- Job: keep mud and spray out where a three-core ribbon leaves a servo's plastic case.
- Datum: middle of the slot's foot, on the wall's outer face.
- The wall is 1.5 mm thick. Its slot is open at the foot, 6 mm wide there, 5.6 mm at the top and 3.2 mm high, with 0.8 mm corners.
- A flat cover closes the foot and presses a soft seal ring up against whatever fills the slot.
- Cores: three of 1.3 mm, side by side at 1.25 mm pitch, centred 1.8 mm above the foot.
- Inside, two ribs, one above the lead and one below, stand 3.3 mm behind the outer face. They clamp the lead and take its pull. Outside, nothing may rise above the slot's top, because the case slides past the edge of an opening.
- The lead is bent and tugged in use, from −10 to +50 °C.
- 200,000 a year.

The slot is open below, so the grommet can slide up into it if it is H-shaped: a core in the slot and a flange on each face of the wall. Nitrile rubber, pressed in a mould that parts at the lead's height, gives that shape, with a core rod for the cores' way.

The core is 0.3 mm oversize at each side and 0.45 mm at the top, so the slot squeezes it on those three sides. Its foot is flat, for the cover's ring to seal against. The flanges are 1 mm thick. The inner one overlaps the wall at the sides and top. The outer one overlaps only at the sides and ends level with the slot's top, to pass the opening.

The way through is three 1.2 mm holes for 1.3 mm cores, joined by a 0.5 mm slot, so that the rubber reaches into the valleys between them. A tapered nose, reaching 2.5 mm out from the wall, spreads the bend of the lead.

The part in CadQuery (millimetres):

```python
"""Grommet. H-shaped, so that it slides up into the notch and grips the wall; outside it ends at the notch's top, to pass the edge of the opening.
The origin is the middle of the case, at its base; x points out through the wall and z up. The brief's datum lies at x = WALL_X (20.18), y = 0, z = Z_LOW_SEAM (3.2)."""

import math
import cadquery as cq

CASE_L = 40
WALL_DRAFT = 0.5
Z_LOW_SEAM = 3.2
Z_SEAM = 24
FLARE = (Z_SEAM - Z_LOW_SEAM) * math.tan(math.radians(WALL_DRAFT))  # the lower seam is this much wider a side
CASE_WALL = 1.5
LIP_GAP = 0.05
NOTCH_W, NOTCH_H, GROMMET_SQUEEZE, GROMMET_FLANGE, GROMMET_NOSE, NOSE_H = 6, 3.2, 0.3, 1, 2.5, 2.6
LEAD_GRIP, LEAD_WEB = 0.1, 0.5  # the grommet's way is this much under the cores, and reaches into the valleys between them
WIRE_D, WIRE_PITCH, Z_LEAD = 1.3, 1.25, 5
WALL_X = CASE_L / 2 + FLARE  # outside of the end wall at the grommet


def notch(x, grow=0, top=0):
    """The lead's notch in the end wall, seen along x, grown at its sides and top."""
    foot, head = NOTCH_W / 2 + grow, NOTCH_W / 2 + grow - 0.2
    z_top = Z_LOW_SEAM + NOTCH_H + top
    view = (
        cq.Sketch()
        .polygon([(-foot, Z_LOW_SEAM), (foot, Z_LOW_SEAM), (head, z_top), (-head, z_top), (-foot, Z_LOW_SEAM)])
        .vertices(">Y")
        .fillet(0.8)
        .reset()
    )
    return cq.Workplane("YZ", origin=(x, 0, 0)).placeSketch(view)


def ribbon(x, length):
    """The grommet's way for the three-core lead, this long to each side of x."""
    return (
        cq.Workplane("YZ", origin=(x, 0, Z_LEAD))
        .rect(2 * WIRE_PITCH, LEAD_WEB)
        .extrude(length, both=True)
        .rarray(WIRE_PITCH, 1, 3, 1)
        .circle((WIRE_D - LEAD_GRIP) / 2)
        .extrude(length, both=True)
    )


inside = WALL_X - CASE_WALL - LIP_GAP
nose = (
    cq.Workplane("YZ", origin=(WALL_X, 0, Z_LEAD))
    .slot2D(NOTCH_W, NOSE_H)
    .extrude(GROMMET_NOSE, taper=3)
)
grommet = (
    notch(inside, GROMMET_SQUEEZE, 1.5 * GROMMET_SQUEEZE).extrude(WALL_X - inside)
    .union(notch(inside, GROMMET_FLANGE, GROMMET_FLANGE).extrude(-GROMMET_FLANGE))
    .union(notch(WALL_X, GROMMET_FLANGE).extrude(GROMMET_FLANGE))
    .union(nose)
    .cut(ribbon(WALL_X, 2 * GROMMET_NOSE))
)

result = grommet
```
